On each side of a cargo robot one arm links drive wheel and front castor, and rocks 3° each way. 600 a year. Datum: wheel axle, 90 above the floor; x aft, z up, in mm.
- Gearbox: 100 spigot and six M8 on a 120 circle, at the datum. Tyre: 1.8 kN, 52.5 outboard of the arm's middle.
- Pivot boss: 40 neck at x -230, z 70; 3.5 kN.
- Castor pad: top at z 77, centred at x -382.5, full width to x -320.5; 2.1 kN. Behind that, two tails flank the arm. Below the pad swivels a twin wheel, 125 across and 62 wide, its axle at z -27.5 and 25 off the swivel.
- Tail spring: 42 outside, 33 inside, at x 125. Its washer (bore 30) sits at z 7.5. A buffer inside it ends at z 58 and must stop the arm at 3°.
- Chassis above: z 92 at x -275 to -280; z 78 at x ±85 to ±165; on the left side also a lidar's shelf, z 108 from x -356 forward.
- Stay 15 above the floor.

All the interfaces lie along one upright plane, so the arm is a single profile cut by laser from 15 mm S235. The wheel stands outboard and twists it: 1.8 kN x 52.5 mm = 94.5 N m. At the shallowest place between wheel and pivot, about 95 mm deep, that gives 3T/(bt²) = 13 MPa. The thickness is there mainly to keep the wheel upright.

The outline follows its neighbours. The nose lies on top of the castor pad and then drops between the pad's tails, where it deepens to over 60 mm. The crown dips to z 85 under the chassis, 7 mm clear at rest. Between wheel and pivot the top stays at z 62, below the crossbar.

At the tail a 22 mm peg rises through washer and spring, guides the spring and meets the buffer. The gearbox's seat is bored after the boss and pad are welded on; three 6.6 mm holes hold the arm for that.

The part in CadQuery (millimetres):

```python
"""Rocker arm, drawn flat about the wheel's axle: x aft, y up (the brief's z), thickness along z."""

import math
import cadquery as cq

CLEAR = {3: 3.4, 4: 4.5, 5: 5.5, 6: 6.6, 8: 9, 10: 11}  # ISO 273, medium
WIDTH = 680
COVER = 2.5
PLATE = 5
WEB_Y = 215
BULKHEAD_X = 275
SIDE_Y = WIDTH / 2 - COVER - PLATE
NOTCH_Z = 182
BRIDGE_X = 125
BRIDGE_Z = 168
WHEEL_D = 180
AXLE_Z = WHEEL_D / 2
ARM_Y, ARM_T, ARM_R, ARM_TOP, ARM_CROWN, ARM_LOW = 240, 15, 72, 152, 188, 24
ARM_SLOT, EYE_R, TAIL_X = 6, 33, 148  # room on each side of the arm, its eye and its tail
ARM_SADDLE = NOTCH_Z - 7  # the arm's crown dips under the chassis, with room to rock
FIXTURE_HOLES = [(-110, -20), (-110, 30), (90, -15)]  # from the axle; they hold the arm for boring
PIVOT_X, PIVOT_Z, ROCK = -230, 160, 3  # so far forward and so high that a ramped stop can't pitch the chassis about it
SPRING_D = 42
SPRING_L = 68
SPRING_WASHER, SPRING_PEG, PEG_R = (30, SPRING_D, 2.5), 22, 3  # the peg guides the spring and meets the buffer inside it
BOSS_HOLE = 40.4
BOSS_PLAY = 0.25
BUSH_WALL = 1.5
SHIM_T, SHIMS_A_SIDE = 1, 2  # DIN 988; one to three on each side of the boss take up 2 either way in the chassis
BUFFER_H = 20
SPIGOT_D = 100
CARRIER_PCD = 120
CARRIER_BOLTS = 6
CASTOR_Y = 230
CASTOR_H = 155
CASTOR_PLATE = (115, 100, 8)
PAD_T = 12
PAD_HALF = (62, 56)
ARM_OUT = ARM_Y + ARM_T
BOSS_IN = SHIMS_A_SIDE * SHIM_T + BOSS_PLAY + BUSH_WALL
BOSS_Y = WEB_Y + PLATE + BOSS_IN
BOSS_L, BOSS_SHOULDER = SIDE_Y - BOSS_IN - BOSS_Y, ARM_OUT - BOSS_Y
CHEEK_X = BULKHEAD_X + PLATE + BOSS_L + 2 * BOSS_IN  # the rear castors' beam has the same boss, pin and pads, and sets the castors' x
SWING_X = CHEEK_X - BOSS_IN - BOSS_SHOULDER + ARM_T / 2
CASTOR_X = SWING_X + ARM_Y + ARM_T / 2 - CASTOR_Y
PAD_TOP, ROCK_RISE = CASTOR_H + PAD_T, math.tan(math.radians(ROCK))
TAIL_TOP = BRIDGE_Z - BUFFER_H - (BRIDGE_X + SPRING_PEG / 2 - PEG_R - PIVOT_X) * ROCK_RISE
SPRING_Z = BRIDGE_Z - SPRING_L


def rounded(corners):
    """A closed wire through corners (x, y) or (x, y, radius)."""
    points, path = [cq.Vector(*c[:2]) for c in corners], cq.Workplane("XY")
    for k, corner in enumerate(corners):
        here = points[k]
        a, b = (points[k - 1] - here).normalized(), (points[(k + 1) % len(points)] - here).normalized()
        half, r = a.getAngle(b) / 2, corner[2] if len(corner) > 2 else 0
        start = here + a * (r / math.tan(half))
        path = path.lineTo(start.x, start.y) if k else path.moveTo(start.x, start.y)
        if r:
            middle = here + (a + b).normalized() * (r / math.sin(half) - r)
            end = here + b * (r / math.tan(half))
            path = path.threePointArc((middle.x, middle.y), (end.x, end.y))
    return path.close()


nose, step, top, eye = -CASTOR_X - CASTOR_PLATE[0] / 2, PAD_HALF[0] + 2 - CASTOR_X, AXLE_Z + ARM_R, PIVOT_Z + EYE_R
seat, fore, aft = SPRING_Z - SPRING_WASHER[2], BRIDGE_X - SPRING_PEG / 2, BRIDGE_X + SPRING_PEG / 2
tail = [(TAIL_X, 80, 10), (TAIL_X, seat, 1.5), (aft, seat, 1.5), (aft, TAIL_TOP, PEG_R), (fore, TAIL_TOP, PEG_R), (fore, seat, 1.5), (BRIDGE_X - 29, seat, 10)]
saddle = [(ARM_SLOT - BULKHEAD_X, ARM_SADDLE, 15), (-BULKHEAD_X - PLATE - ARM_SLOT, ARM_SADDLE, 15)]
outline = [(50, ARM_LOW, 60), *tail, (45, top, 50), (-45, top, 60), (-80, ARM_TOP, 60),
           (PIVOT_X + 60, ARM_TOP, 40), (PIVOT_X + 22, eye, 30), (PIVOT_X - 12, eye, 25), *saddle, (-308, ARM_CROWN, 25), (-350, ARM_CROWN, 60),
           (nose, PAD_TOP + 9, 4), (nose, PAD_TOP), (step, PAD_TOP, 1.5), (step, 140, 12), (-275, 88, 50), (-50, ARM_LOW, 60)]
arm = (
    rounded([(c[0], c[1] - AXLE_Z, *c[2:]) for c in outline])
    .extrude(ARM_T / 2, both=True)
    .faces(">Z")
    .workplane(origin=(0, 0, 0))
    .pushPoints([(0, 0)])
    .hole(SPIGOT_D)  # H7
    .polarArray(CARRIER_PCD / 2, 0, 360, CARRIER_BOLTS)
    .hole(CLEAR[8])
    .pushPoints([(PIVOT_X, PIVOT_Z - AXLE_Z)])
    .hole(BOSS_HOLE)
    .pushPoints(FIXTURE_HOLES)
    .hole(CLEAR[6])
)

result = arm
```
